A handlebar rolls about this shaft and locks level or a quarter turn either way.

- Datum: the hub's rear face; distances run forward.
- The shaft turns in two flanged bronze bushes with 25.04 mm bores. The outer faces of their flanges are at -3 and +77 mm.
- Behind, it carries the handlebar's 5 mm sheet web on four M6 screws, on a 37 mm circle.
- In front, a 6 mm stop plate is held by two M6 x 16 screws, 14 mm apart. A 1 mm shim pack lies between it and the bush, and 0.2 mm of end play must remain.
- A 6 mm spring pin enters from the side at 25 mm, in three positions 90 degrees apart. In the middle one, which is level, the web's screws stand at 45 degrees to the pin, and the stop's two in line with it.
- Load: 300 N at the grips, 200 mm behind the datum.
- Spray; bare hands.
- 20 a year.

The bushes fix a 25 mm shaft, made 24.98 so that it turns freely. Behind them it grows into a collar of 50 mm, 10 thick, which bears on the rear bush's flange and gives the web's four M6 screws full threads. Shaft and collar are one turned piece, so no weld sits where the bending is greatest.

The front end lies at 78.2 mm: the bush's face at 77, plus 1 for the shims and 0.2 for play. Its two M6 threads are 13 mm deep.

The lock pin's three holes are 6.2 mm wide and 6 deep. They make the weakest section, with a modulus of about 970 mm³. The grips put some 44 N m there, which is 45 MPa.

Stainless 304 carries that easily. It needs no coating that the bushes or the pin could wear off, and is only passivated.

The part in CadQuery (millimetres):

```python
"""Roll spindle. z = 0 is the hub's rear face, and z runs rearward, so the brief's +77 mm is z = -77 here."""

import cadquery as cq

ROLL_STEP = 90
PIN_PLAY = 0.02
AXLE_D = 25
BUSH_FLANGE_T = 3
PLATE_T = 10
ROLL_HUB_L = 64
ROLL_LOCK = 39
ROLL_COLLAR_D = 50
ROLL_COLLAR_T = 10
ROLL_STOP_SCREW = 7
PITCH = {4: 0.7, 5: 0.8, 6: 1, 8: 1.25, 10: 1.5, 12: 1.75, 16: 2, 20: 2.5}


def tapped(size, depth):
    """A blind threaded hole, up from z = 0. A blind thread is drilled three pitches deeper, and ends in the drill's point."""
    core, drilled = size - PITCH[size], depth + 3 * PITCH[size]
    corners_rz = [(0, 0), (size / 2, 0), (size / 2, depth), (core / 2, depth), (core / 2, drilled), (0, drilled + 0.3 * core)]
    return cq.Workplane("XZ").polyline(corners_rz).close().revolve(360, (0, 0, 0), (0, 1, 0))


def lock_hole(d, depth):
    """A blind hole into the axle from its +x side, with the drill's point."""
    mouth = AXLE_D / 2
    corners = [(mouth, 0), (mouth, d / 2), (mouth - depth, d / 2), (mouth - depth - 0.3 * d, 0)]
    return cq.Workplane("XY", origin=(0, 0, ROLL_LOCK_Z)).polyline(corners).close().revolve(360, (0, 0, 0), (1, 0, 0))


SHIM_T = 1
ROLL_LOCK_Z = ROLL_LOCK - ROLL_HUB_L
ROLL_PLAY = 0.2  # end play, left by a pack of shims under the stop, whatever the sawn hub and the plate measure
ROLL_TIP = -ROLL_HUB_L - PLATE_T - BUSH_FLANGE_T - ROLL_PLAY - SHIM_T

axle = (
    cq.Workplane("XY", origin=(0, 0, ROLL_TIP))
    .circle((AXLE_D - PIN_PLAY) / 2)
    .extrude(BUSH_FLANGE_T - ROLL_TIP)
    .faces("<Z").edges().chamfer(1)
)
collar = (
    cq.Workplane("XY", origin=(0, 0, BUSH_FLANGE_T))
    .circle(ROLL_COLLAR_D / 2)
    .extrude(ROLL_COLLAR_T)
    .edges("%CIRCLE").chamfer(0.5)
    .faces(">Z").workplane()
    .polarArray(37 / 2, 45, 360, 4)
    .hole(6)
)
piece = axle.union(collar)

for x in (-ROLL_STOP_SCREW, ROLL_STOP_SCREW):
    piece = piece.cut(tapped(6, 13).translate((x, 0, ROLL_TIP)))

for angle in (-ROLL_STEP, 0, ROLL_STEP):
    piece = piece.cut(lock_hole(6.2, 6).rotate((0, 0, 0), (0, 0, 1), angle))

result = piece
```
